At the end of a robot's forearm, a shaft turns the stalk that holds a cup of coffee.

Positions along the shaft, from the forearm's middle:

- Two flanged bearings, bore 15 mm, width 5 mm, with inner faces at ±22.9 mm. Their inner rings are 17.9 mm across outside.
- Stalk from −5 to +5 mm, bore 17 mm.
- Belt pulley from 5.2 to 22.5 mm, bore 17 mm.
- Both hubs have keyways for a low 5 × 3 × 25 mm key, which sits 1.9 mm deep.
- The skin's inside lies at about ±43 mm.

Peak torque is 2.6 N·m, and the belt pulls with 60 N in each strand at rest. Spilt coffee can reach the shaft. The shaft needs a little end float that does not depend on the hubs' widths. Sixty are made a year.

Coffee and wash water settle the material: stainless 303, which also turns well.

The 17 mm middle ends in two shoulders, at −22.9 and +22.7 mm. They alone set the 0.2 mm of end float between the bearings, so a wide or narrow pulley cannot pinch them. At 17 mm they touch only the inner rings. The journals are 14.99 mm and slide in; the whole shaft is 55.8 mm long and ends flush with the bearings.

A 20 mm collar ends at −5 mm and gives the stalk a face to sit against. It starts 1 mm away from the bearing, so it cannot rub on the outer ring.

One key seat, centred at +7 mm, serves both stalk and pulley. The key carries 2.6 / 0.0085 = 306 N, or about 35 MPa on its sides in the stalk. The 9 mm through bore saves some 28 g at the arm's end and still leaves 2.1 mm under the key.

The part in build123d (millimetres):

```python
"""Wrist shaft. Its own two shoulders set the end float, whatever the widths of stalk and pulley."""

from build123d import *

FORE_FACE = 28
BEARINGS = {"698": (8, 19, 6), "6900": (10, 22, 6), "F6802": (15, 24, 5), "6803": (17, 26, 5), "6808": (40, 52, 7), "6808NR": (40, 52, 7), "RB6013": (60, 90, 13)}
BEARING_STOPS = {"F6802": (26, 0, 1.1), "6808NR": (54.8, 1.3, 2.15)}  # flange or snap ring: diameter, from, to
KEYS = {8: (2, 2, 12, 1.2, 1), 10: (3, 3, 12, 1.8, 1.4), 17: (5, 3, 25, 1.9, 1.2)}
LEAD_IN = 0.5
KEY_GRIP = 0.02  # of a key in its seat: P9, as an e8 slot mill cuts it
JOURNAL_PLAY = 0.01  # of a journal that slides into its bearing: g6
END_FLOAT = 0.2
CENTRE = [(0, 0)]
LINK_T = 4
FORE_GAP = FORE_FACE - LINK_T
WRIST_SHAFT_D, WRIST_BORE, WRIST_KEY, WRIST_SHOULDER = 17, 9, 7, FORE_GAP - BEARING_STOPS["F6802"][2]
STALK_T = 10


def rounds(points, diameter, z0, z1, mode=Mode.ADD, plane=Plane.XY):
    with Locations(plane.offset((z0 + z1) / 2)), Locations(*points):
        Cylinder(diameter / 2, abs(z1 - z0), mode=mode)


def holes(points, diameter, z0, z1, plane=Plane.XY):
    rounds(points, diameter, z0, z1, Mode.SUBTRACT, plane)


def key_floor(shaft, z):
    """The floor of a key's seat toward +X on a shaft along Z."""
    return Plane(origin=(shaft / 2 - KEYS[shaft][3], 0, z), x_dir=(0, 0, 1), z_dir=(1, 0, 0))


def key_outline(shaft, plane=Plane.XY, grip=0):
    with BuildSketch(plane) as outline:
        SlotOverall(KEYS[shaft][2], KEYS[shaft][0] - grip)
    return outline.sketch


def key_seat(shaft, z):
    extrude(key_outline(shaft, key_floor(shaft, z), KEY_GRIP), shaft / 2, mode=Mode.SUBTRACT)


journal, _, width = BEARINGS["F6802"]
end = WRIST_SHOULDER + width
with BuildPart() as shaft:
    rounds(CENTRE, journal - JOURNAL_PLAY, -end, end)
    chamfer(shaft.edges().filter_by(GeomType.CIRCLE), LEAD_IN)
    rounds(CENTRE, WRIST_SHAFT_D, -WRIST_SHOULDER, WRIST_SHOULDER - END_FLOAT)
    rounds(CENTRE, WRIST_SHAFT_D + 3, 1 - WRIST_SHOULDER, -STALK_T / 2)
    holes(CENTRE, WRIST_BORE, -end, end)
    key_seat(WRIST_SHAFT_D, WRIST_KEY)

result = shaft.part
```
